Each corner of the trainer's frame stands on a bought levelling foot, and this part joins the foot to the beam. The beam is S235 tube, 50 mm wide, 40 mm high, with a 4 mm wall. The foot has an M10 stud 30 mm long, with a 5 mm hexagon socket in its upper end; it comes up from below, on the beam's centre line.

The fitter must be able to turn the foot from above while the machine stands on it, and gain at least 5 mm of height. Two gussets stand on the beam, 25 mm apart between their faces, with the foot's axis midway. A plug inside the tube comes within 12 mm of that axis.

Allow for the whole machine and its user on one foot, 2.5 kN. 40 a year.

A thread in the tube's own wall would be only 4 mm long, under three turns of M10, and the foot would rock in it. I run a round S235 bush through both walls and weld it in, so the load enters the tube top and bottom.

It is sawn from 20 mm bar, which leaves 2.5 mm to each gusset and 2 mm to the plug. At 43 mm long it stands 3 mm proud of the 40 mm beam, which gives the upper weld an edge to run round.

The lower 24 mm is threaded M10. Above that the bore opens to 11 mm, so a 5 mm key reaches the foot's socket from the top. With the foot screwed right in, its stud passes the thread by 6 mm, so the first 6 mm of levelling costs no engagement.

The part in FreeCAD (millimetres):

```python
"""Foot bush."""

import FreeCAD as App
import Part
from FreeCAD import Vector

CLEAR = {3: 3.4, 4: 4.5, 5: 5.5, 6: 6.6, 8: 9, 10: 11}  # clearance holes, ISO 273
FOOT_BUSH_D = 20
FOOT_BUSH_L = 43
FOOT_THREAD = 24

bush = Part.makeCylinder(FOOT_BUSH_D / 2, FOOT_BUSH_L)
bush = bush.cut(Part.makeCylinder(10 / 2, FOOT_THREAD))
bush = bush.cut(
    Part.makeCylinder(CLEAR[10] / 2, FOOT_BUSH_L - FOOT_THREAD, Vector(0, 0, FOOT_THREAD))
)

result = bush
Part.show(result)
```
